The robot's closed right fist is made in two halves; this is the half toward the body, with the thumb. Origin: the middle of the wrist, on the flat seam between the halves.
- The other half's palm outline at the seam runs from 18 mm behind the origin to 18.5 mm before it, and is up to 29 mm wide. Its four curled fingers are 5.5 mm wide each, end 21.2 mm before the origin at the seam, and must carry on across it.
- The other half has two sockets of 2.7 mm bore, which start at the seam. They lie 7 mm behind the origin and 7 mm off the middle, and 8 mm before it and 4 mm off the middle on the same side.
- The rear of the palm lies inside the forearm's cuff. There, 12 mm behind the origin, 11 mm are free from the seam to the cuff's wall.
- The fist holds nothing, but gets pulled, chewed and dropped from 0.85 m.
- Black right through; 100,000 a year.

A solid fist would sink and cool slowly, so this half is an ABS shell with 1.6 mm walls, 2.5 mm on the fingers between their grooves, injection moulded in black.

The palm is 16 mm deep at its fullest, but only 10 mm where it enters the cuff. Four fingers, 22 mm over all, curl down to the palm, with a groove between each two. They end 21.2 mm before the origin at the seam, flush with the other half's fingers. For that, their outline (FINGER_INNER) starts at 22.5 mm, 3 mm past the seam: they slope less than the other half's, which start at 23 mm there, and from the same start they would stand 0.4 mm proud at the seam. The thumb lies along the hand, over two of the fingers, and stands 20.5 mm off the seam. All of it narrows away from the seam, so no slide is needed.

Two pegs, 2.55 mm thick, reach 3 mm past the seam into the other half's sockets. They stand on posts that rise from the shell's inside. Being 15 mm apart along the hand, they stop the halves from shifting or turning while the glue sets. Glue leaves no screw to see or to swallow, and the fist never needs opening.

The model, in FreeCAD:

```python
"""Right fist inner."""

import math

import FreeCAD as App
import Part
from FreeCAD import Vector

DRAFT = 0.6
SKIN_DRAFT = 2.5  # sculpted walls lean in from their seam
GAP = 0.1  # taken off each side of the row of fingers
PEG = 2.6  # posts that the glued pegs stand on
SHIN_WALL = 1.6
PALM = ((-18, 4, 3, 3), (-16.5, 10.5, 7, 7), (-12, 14.6, 10, 10), (-2, 13.7, 11, 14), (6, 13.7, 9.8, 16), (13, 13, 8, 13), (17, 9.5, 5, 7.5), (18.5, 3.5, 2.5, 3))
THUMB = ((-9, 3, 9, 8), (-4, -0.5, 12, 17), (3, 0, 12.8, 20.5), (10, 0.5, 12.5, 20), (14, 2.5, 10.5, 16), (15.5, 4.5, 8.5, 9))
FINGER_W = 5.5
FINGER_INNER = ((-3, 22.5), (11, 16.5), (16, 11), (18, 3), (10, 0), (-3, 0))  # meets the outer fingers at the seam, 21.2 from the wrist
FIST_PEGS = ((-7, -7), (-4, 8))


def running(steps):
    """Running totals of the steps, from 0."""
    totals = [0]
    for step in steps:
        totals.append(totals[-1] + step)
    return totals


def span(ends, s):
    """Index of the step that holds s."""
    return min(sum(1 for e in ends if e <= s), len(ends) - 1) - 1


def even(rows, count):
    """Rows at even steps, on curves that pass through the given ones and never overshoot them."""
    steps = [math.hypot(b[0] - a[0], max(abs(v - u) for u, v in zip(a[1:4], b[1:4]))) for a, b in zip(rows, rows[1:])]
    rates = [[(v - u) / h for u, v in zip(a, b)] for a, b, h in zip(rows, rows[1:], steps)]
    slopes = [rates[0], *([2 * p * q / (p + q) if p * q > 0 else 0 for p, q in zip(a, b)] for a, b in zip(rates, rates[1:])), rates[-1]]
    ends, out = running(steps), []
    for i in range(count):
        s = i * ends[-1] / (count - 1)
        k = span(ends, s)
        t, h = (s - ends[k]) / steps[k], steps[k]
        out.append([(1 + 2 * t) * (1 - t) ** 2 * a + t * (1 - t) ** 2 * h * p + t * t * (3 - 2 * t) * b + t * t * (t - 1) * h * q
                    for a, b, p, q in zip(rows[k], rows[k + 1], slopes[k], slopes[k + 1])])
    return out


def arch(row, count=14):
    """Points of one half section: at height v it spans u0 to u1 and stands `high` over the seam at `crest`; n0 and n1 say how full its flanks are (2: an ellipse). It runs one point past the seam."""
    v, u0, u1, high, crest, n0, n1 = row
    slope, fine, points = math.tan(math.radians(SKIN_DRAFT)), [], []
    for k in range(201):
        t = k * math.pi / 200
        half, n = (u0 - crest, n0) if k < 100 else (u1 - crest, n1)
        r = (abs(math.cos(t)) ** n + abs(math.sin(t)) ** n) ** (-1 / n)
        h = high * r * math.sin(t)
        fine.append((crest + (half - math.copysign(slope * h, half)) * r * abs(math.cos(t)), h))
    run = running(math.dist(a, b) for a, b in zip(fine, fine[1:]))
    for k in range(count + 1):
        s = run[-1] * k / count
        i = span(run, s)
        points.append([a + (b - a) * (s - run[i]) / (run[i + 1] - run[i]) for a, b in zip(fine[i], fine[i + 1])])
    past = [(u + 2 * way * slope * h, -h) for (u, h), way in ((points[1], -1), (points[-2], 1))]
    return [(u, v, h) for u, h in (past[0], *points, past[1])]


def HAND_IN(u, v, h):
    return Vector(-h, -u, -v)


def skin(rows, grow, count):
    """A smooth half body lofted through rows, its surface moved out by grow (in, if negative)."""
    grid = [[HAND_IN(*p) for p in arch(row)] for row in even(rows, count)]
    last, wide, wires = count - 1, len(grid[0]) - 1, []

    def normal(i, j):
        return (grid[min(i + 1, last)][j] - grid[max(i - 1, 0)][j]).cross(grid[i][min(j + 1, wide)] - grid[i][max(j - 1, 0)]).normalize()

    out = grow * math.copysign(1, normal(count // 2, wide // 2).dot(HAND_IN(0, 0, 1)))
    for i, line in enumerate(grid):
        points = [p + normal(i, j) * out for j, p in enumerate(line)]
        if i in (0, last):  # the end sections stay flat
            square = (line[wide // 2] - line[0]).cross(line[wide] - line[0]).normalize()
            level = sum(p.dot(square) for p in points) / len(points)
            points = [p + square * (level - p.dot(square)) for p in points]
        curve = Part.BSplineCurve()
        curve.interpolate(Points=points, Parameters=[float(j) for j in range(wide + 1)])
        wires.append(Part.Wire([curve.toShape(), Part.makeLine(points[-1], points[0])]))
    return Part.makeLoft(wires, True, False, False, 8)


def prism(view, outline, h0, h1, grow=0.0, draft=0.0):
    """An outline, grown by `grow` at h0 and drawn up to h1, where it is smaller by its draft (larger, if negative)."""
    flat = [Vector(u, v, 0) for u, v in outline]
    count = len(flat)
    turn = math.copysign(1, sum(flat[k - 1].cross(flat[k]).z for k in range(count)))
    sides = [(flat[(k + 1) % count] - flat[k]).normalize().cross(Vector(0, 0, turn)) for k in range(count)]
    mitres = [(sides[k - 1] + sides[k]) * (1 / (1 + sides[k - 1].dot(sides[k]))) for k in range(count)]
    rims = []
    for h, by in ((h0, grow), (h1, grow - (h1 - h0) * math.tan(math.radians(draft)))):
        corners = [p + m * by for p, m in zip(flat, mitres)]
        rims.append([view(p.x, p.y, h) for p in corners])
    low, high = rims
    outlines = [low, high] + [[low[k - 1], low[k], high[k], high[k - 1]] for k in range(count)]
    faces = [Part.Face(Part.makePolygon(points + [points[0]])) for points in outlines]
    return Part.Solid(Part.Shell(faces))


def slab(u0, u1, v0, v1, h0, h1, draft):
    """A drafted block or rib."""
    return prism(HAND_IN, ((u0, v0), (u1, v0), (u1, v1), (u0, v1)), h0, h1, draft=draft)


def post(at, d, h0, h1, draft):
    """A round pin, boss or hole of diameter d at h0, drafted like a prism."""
    r1 = d / 2 - (h1 - h0) * math.tan(math.radians(draft))
    return Part.makeCone(d / 2, r1, h1 - h0, HAND_IN(*at, h0), HAND_IN(0, 0, 1))


def palm(grow=0.0):
    return skin([(t, -w, w, inside, 0, 2.5, 2.5) for t, w, out, inside in PALM], grow, 18)


def thumb(grow=0.0):
    return skin([(t, u0, u1, high, (u0 + u1) / 2, 3, 3) for t, u0, u1, high in THUMB], grow, 14)


def fingers(grow=0.0):
    """Four curled fingers with a groove between each two; with grow, the plain room inside them."""
    if grow:
        block = prism(lambda h, v, u: HAND_IN(u, v, h), FINGER_INNER, -12, 12, grow - 0.9)
        return block.common(slab(0.2 - 2 * FINGER_W - grow, 2 * FINGER_W + grow - 0.2, -5, 30, -1, 25, 1))
    parts = []
    for k in range(4):
        for way in (1, -1):
            def across(h, v, u):
                return HAND_IN((k - 1.5) * FINGER_W + way * u, v, h)
            parts.append(prism(across, FINGER_INNER, 0, FINGER_W / 2 - 0.8))
            parts.append(prism(across, FINGER_INNER, FINGER_W / 2 - 0.8, FINGER_W / 2, draft=48))
    row = parts[0].multiFuse(parts[1:]).removeSplitter()
    return row.common(slab(GAP - 2 * FINGER_W, 2 * FINGER_W - GAP, -5, 30, -4, 25, 1))


def fist_room(wall):
    return palm(-wall).fuse(fingers(-wall)).removeSplitter().fuse(thumb(-wall)).removeSplitter()


def make_left_fist_inner():
    behind = Part.makeBox(90, 300, 400, Vector(0, -150, -150))  # all that lies behind the seam
    fist = palm().fuse(fingers()).removeSplitter()
    fist = fist.fuse(thumb()).removeSplitter()
    fist = fist.cut(behind)
    room = fist_room(SHIN_WALL)
    for at in FIST_PEGS:
        room = room.cut(post(at, PEG, -0.5, 30, -DRAFT))
    fist = fist.cut(room).removeSplitter()
    for at in FIST_PEGS:
        fist = fist.fuse(post(at, PEG - 0.05, -3, 0.5, -DRAFT))
    return fist.removeSplitter()


piece = make_left_fist_inner()

result = piece.mirror(Vector(0, 0, 0), Vector(1, 0, 0))
Part.show(result)
```
